Please design the end piece of a vertical machine ram, where the rotary head hangs. The ram is a square steel tube, 300 mm outside with an 8 mm wall and 20 mm outer corners; our part closes its lower end.

From below comes the head's round housing. It centres on a 200 mm spigot, which passes up into the tube, and its 260 mm flange bears on our lower face. Eight M8 x 20 screws on a 228 mm circle hold it, the first at 22.5 degrees, and reach 13.5 mm into our part. A 6 mm dowel at 115 mm from the centre, on the middle line, sets its angle.

The worst cut is 1000 N sideways, 580 mm below this face, and up to 370 N m of twist. The head and its drive weigh about 70 kg. Water hoses run inside the tube, and a leak must show and not collect. We build 40 a year.

The plate must hold the head square, so it is welded to the tube first and then faced and bored; welding afterwards would pull the bore out of round. The blank is laser cut from S235, 300 mm square with the tube's 20 mm corners, and finishes 20 mm thick.

A 200 mm bore takes the spigot, with a 0.8 mm lead-in on the lower side. The eight M8 threads go right through, so 13.5 mm of screw engages fully and taps clear their chips. The 580 N m tilting moment loads the worst screw with 2 x 580/(8 x 0.114), about 1.3 kN, which is small for M8. The dowel hole only clocks the head; the spigot does the centring.

Four 18 mm holes sit in the corners, 120 mm from both middle lines. They lie outside the 260 mm flange and inside the tube's wall, so leaked water runs out where it can be seen.

The part in FreeCAD (millimetres):

```python
"""Ram flange, drawn upside down: z = 0 lies against the tube, z = PAD is the lower face that takes the head."""

import math
import FreeCAD as App
import Part
from FreeCAD import Vector

PAD = 20
LEAD_IN = 0.8


def grid(xs, ys):
    return [(x, y) for x in xs for y in ys]


def corners(x, y):
    return grid((-x, x), (-y, y))


def polar(radius, angle):
    return radius * math.cos(math.radians(angle)), radius * math.sin(math.radians(angle))


def circle(pcd, count, start=0):
    return [polar(pcd / 2, start + 360 * k / count) for k in range(count)]


RAM = 300
RAM_CORNER = 20
RAM_DRAINS = corners(120, 120)
C_PILOT = 200
C_SCREWS = circle(228, 8, 22.5)
C_DOWEL = [(0, 115)]


def pierce(points, d):
    return [Part.makeCylinder(d / 2, PAD, Vector(x, y, 0)) for x, y in points]


def seat(top, d, depth):
    """A bore that fits, with its lead-in chamfer."""
    bore = Part.makeCylinder(d / 2, depth - LEAD_IN, Vector(0, 0, top - depth))
    lead_in = Part.makeCone(d / 2, d / 2 + LEAD_IN, LEAD_IN, Vector(0, 0, top - LEAD_IN))
    return bore.fuse(lead_in)


flange = Part.makeBox(RAM, RAM, PAD, Vector(-RAM / 2, -RAM / 2, 0))
uprights = [e for e in flange.Edges if e.BoundBox.ZLength > PAD / 2]
flange = flange.makeFillet(RAM_CORNER, uprights)

holes = pierce(C_SCREWS, 8) + pierce(C_DOWEL, 6) + pierce(RAM_DRAINS, 18)
flange = flange.cut(holes)
flange = flange.cut(seat(PAD, C_PILOT, PAD))

result = flange.removeSplitter()
Part.show(result)
```
